- One block at each end of a plate reader's slide holds two guide rods and an end stop. The same piece serves both ends: 3,000 a year.
- Datum: deck top, z = 0; x = 0 on the line of two M3 nuts under the 2 mm deck, which lie at y = -35 and 32.
- Rods: ground steel, 6 mm, at y = -68.5 and 45, z = 19, ending 5 mm outward of x = 0. They must neither slide nor turn.
- Stop pin: 4 mm x 14 mm, at y = 54, z = 21; its tip stands 9 mm inward of x = 0.
- Room: 5.5 mm inward, 5.9 mm outward; y from -74.4 to 60.8.
- Loads: a thumb on the plate puts 20 N down on the front rod's seat. A stalled motor pushes the stop pin with 9.4 N.
- May be splashed; wiped with 70% ethanol.

The rods run parallel only if both ends have the same spacing and height. Each block is therefore sawn from aluminium flat bar, and its two rod seats and the pin's seat are reamed in one set-up. Anodising protects it from splashes and wiping.

The block is 10 mm thick, which fits the 11.4 mm of room. Under the 20 N load each seat bears 20 / (6 x 10) = 0.3 MPa. An M3 set screw from above clamps each rod, with 4 mm of metal over the rod for its thread. The stop pin's bore is 3.98 mm, so the pin is pressed in and needs no other fixing.

The ends are 26 mm high, but the middle is cut down to 18 mm. There, 25 mm screws pass through block and deck and still reach past the nuts. At full height they would end inside the block.

The part in OpenSCAD (millimetres):

```openscad
// Rod block.

$fn = 96;

TIGHT = 0.02;
ROD_D = 6;
ROD_Y = [-68.5, 45];
ROD_Z = 83;
BLOCK_T = 10;
BLOCK_Y = [-73.5, 59];
BLOCK_H = 26;
BLOCK_DIP = [-52, 38];
BLOCK_DIP_H = 18;
BLOCK_HOLES = [-35, 32];
STOP_PIN = [54, 85];
STOP_D = 4;
DECK_Z = 64;
eps = 0.01;

// A block of width t, centred on x, from y[0] to y[1] and z0 to z1.
module slab(t, y, z0, z1) {
    translate([-t / 2, y[0], z0])
        cube([t, y[1] - y[0], z1 - z0]);
}

module holes(d, z0, z1, at = [[0, 0]]) {
    for (p = at)
        translate([p[0], p[1], z0])
            cylinder(d = d, h = z1 - z0);
}

difference() {
    slab(BLOCK_T, BLOCK_Y, 0, BLOCK_H);
    slab(2 * BLOCK_T, BLOCK_DIP, BLOCK_DIP_H, BLOCK_H + eps);
    holes(3.4, -eps, BLOCK_H + eps, [for (y = BLOCK_HOLES) [0, y]]);
    holes(3, ROD_Z - DECK_Z, BLOCK_H + eps, [for (y = ROD_Y) [0, y]]);  // set screws clamp the rods
    rotate([90, 0, 90]) {
        holes(ROD_D, -BLOCK_T, BLOCK_T, [for (y = ROD_Y) [y, ROD_Z - DECK_Z]]);
        holes(STOP_D - TIGHT, -BLOCK_T, BLOCK_T, [[STOP_PIN[0], STOP_PIN[1] - DECK_Z]]);
    }
}
```
